A gas tube runs forward under the roof of a plasma chamber, screwed only into the back wall. Someone loading a shelf could hit its free end with about 100 N and bend it. Give it a support near the front; one per machine.

The tube is 6061, 10 mm outside and 5 mm inside, with its axis 24.5 mm below the roof. It projects 312 mm from the back wall. The support's place is 280 mm from that wall. There the roof has two M4 threads, 22 mm apart across the tube, 12 mm nearer the door than the support's plane.

Gas jets in the tube's side lie 12 mm in front of that plane and 13 mm behind it, and must stay open. The tube is already in place when the support is fitted from the door. Work on the shelf below needs the room, so hang no lower than 45 mm from the roof. The surroundings are oxygen plasma in vacuum.

Unsupported, 100 N at the tip bends the tube over 312 mm: 31,200 N mm on a modulus of 92 mm³ is about 340 MPa, and 6061 yields. With a support 32 mm from the tip, the moment there falls to 3,200 N mm and the stress to 35 MPa.

The stay is one angle of 2 mm 5052, laser cut and bent once, 36 wide and left bare for the plasma. Its hanging leg has an 11 mm hole that slides over the tube's end. The 0.5 mm all round lets the tube lie free in normal use, so the stay only works when the tube is struck. The leg ends 35.5 below the roof, with 5.5 of metal under the hole. Being only 2 thick, it covers neither jet.

The foot points to the door, where its screws can be reached. A downward knock puts about 120 N on the leg. At 12 mm from the screws that is about 80 MPa in the foot, taken across the screw holes.

The part in OpenSCAD (millimetres):

```openscad
// Lance stay, drawn upside down: z = 0 lies on the roof, z points down into
// the chamber, and x points to the door.

$fn = 96;

eps = 0.01;
BOTH = [-1, 1];
CLEARANCE_4 = 4.5;  // clearance hole for M4
SHEET = 2;
ROOM = 305;
PORT_HIGH = 128;
STAY_W = 36;
STAY_FOOT = 19;
STAY_HOLE = 11;
STAY_SCREWS = [for (s = BOTH) [12, s * 11]];

drop = ROOM / 2 - PORT_HIGH;

// Points on an arc about c, from angle a to angle b.
function arc(c, r, a, b, steps = $fn / 4) =
    [for (i = [0 : steps]) let (w = a + (b - a) * i / steps) c + r * [cos(w), sin(w)]];

// Sheet folded along y: a foot along x and an upright along z, with the
// upright's mid-thickness at x = 0 and the bend radius inside.
module folded(foot, high, t, width, inside) {
    bend = [t / 2 + inside, t + inside];
    rotate([90, 0, 0])
        linear_extrude(width, center = true)
            polygon(concat(
                [[-t / 2, high]],
                arc(bend, inside + t, 180, 270),
                [[foot, 0], [foot, t]],
                arc(bend, inside, 270, 180),
                [[t / 2, high]]
            ));
}

difference() {
    folded(STAY_FOOT, drop + STAY_HOLE, SHEET, STAY_W, inside = SHEET);

    translate([-SHEET / 2 - eps, 0, drop])
        rotate([0, 90, 0])
            cylinder(d = STAY_HOLE, h = SHEET + 2 * eps);

    for (p = STAY_SCREWS)
        translate([p.x, p.y, -eps])
            cylinder(d = CLEARANCE_4, h = SHEET + 2 * eps);
}
```
